A drone's control antenna is a T about 155 mm wide that lies across the tail. This bracket holds its right arm. Coordinates in mm from the point midway between the four motors, on the main plate's underside: x right, y forward, z up.

- It fixes against the plate's underside, z 0, under an M2 screw at (21.3, -66.3). There is room for 2 mm under the screw's head.
- The antenna arm runs along x at y -76.8, z -12. It is 3.4 in diameter there, straight to x 19.5. A 4.8 mm collar ends at x 13 and must bear on the bracket, so that the antenna can't slide sideways.
- The arm's outer end is no thicker than 3 mm.
- A 63.5 mm propeller turns about (40, -37), from z -12 down.
- Half the 3 g antenna at 10 g is 0.15 N.
- 500 a year.

The load is tiny, so grip and position decide the shape. A 2 mm foot lies under the plate with a 2.2 mm screw hole. From its inboard edge a 2.2 mm fin reaches down and aft to the antenna, well behind the propeller disc.

The fin's inner face is at x 13, where the antenna's collar bears on it. The eye is 3.3 mm for a 3.4 mm arm. A 1.4 mm slit, open at the bottom, lets it spring round the arm. The bracket threads on from the antenna's thinner end.

PETG suits the spring fit, and printing suits 500 a year. The fin lies flat on the print bed, so the layers run round the eye and opening it doesn't pull them apart. The foot then stands up as a straight wall and needs no support.

CAD program (OpenSCAD, mm):

```openscad
// Antenna clip right.

$fn = 96;

M2_CLEAR = 2.2;
SEAT_X = 21.3;
SEAT_Y = -66.3;
STEM_GRIP = 0.1;
STEM_SLIT = 1.4;
TEE_Y = -76.8;
TEE_Z = -12;
TEE_D = 3.4;
TEE_CLIP_X = 13;
TEE_CLIP_T = 2.2;
TEE_FOOT_X = 25;
TEE_FOOT_Y = [-71.5, -63];
TEE_FOOT_T = 2;
TEE_FIN = [
    [TEE_FOOT_Y[1], 0, 0],
    [TEE_FOOT_Y[0], 0, 0],
    [-81, -10, 2],
    [-80.5, -16, 2],
    [-74.5, -16, 2],
    [TEE_FOOT_Y[1], -4, 1]
];

function heading(from, to) = atan2(to[1] - from[1], to[0] - from[0]);

// Points of the arc that rounds a corner [x, y, radius].
function corner_arc(before, here, after) =
    let (
        r = here[2],
        start = heading(before, here) - 90,
        turn = (heading(here, after) - 90 - start + 360) % 360,
        middle = start + turn / 2,
        reach = r / cos(turn / 2),
        centre = [here[0] - reach * cos(middle), here[1] - reach * sin(middle)],
        steps = ceil($fn * turn / 360)
    )
    r == 0
        ? [[here[0], here[1]]]
        : [for (i = [0 : steps])
            let (a = start + turn * i / steps)
            centre + r * [cos(a), sin(a)]];

// A convex outline through corners [x, y, radius], counterclockwise.
module rounded(corners) {
    n = len(corners);
    polygon([
        for (i = [0 : n - 1])
            each corner_arc(corners[(i + n - 1) % n], corners[i], corners[(i + 1) % n])
    ]);
}

module foot() {
    y0 = TEE_FOOT_Y[0];
    y1 = TEE_FOOT_Y[1];
    translate([0, 0, -TEE_FOOT_T])
        linear_extrude(TEE_FOOT_T)
            difference() {
                rounded([
                    [TEE_CLIP_X, y0, 0],
                    [TEE_FOOT_X, y0, 2],
                    [TEE_FOOT_X, y1, 2],
                    [TEE_CLIP_X, y1, 0]
                ]);
                translate([SEAT_X, SEAT_Y])
                    circle(d = M2_CLEAR);
            }
}

module fin() {
    translate([TEE_CLIP_X, 0, 0])
        rotate([90, 0, 90])
            linear_extrude(TEE_CLIP_T)
                difference() {
                    rounded(TEE_FIN);
                    translate([TEE_Y, TEE_Z]) {
                        circle(d = TEE_D - STEM_GRIP);
                        translate([-STEM_SLIT / 2, -2 * TEE_D])
                            square([STEM_SLIT, 2 * TEE_D]);
                    }
                }
}

union() {
    foot();
    fin();
}
```
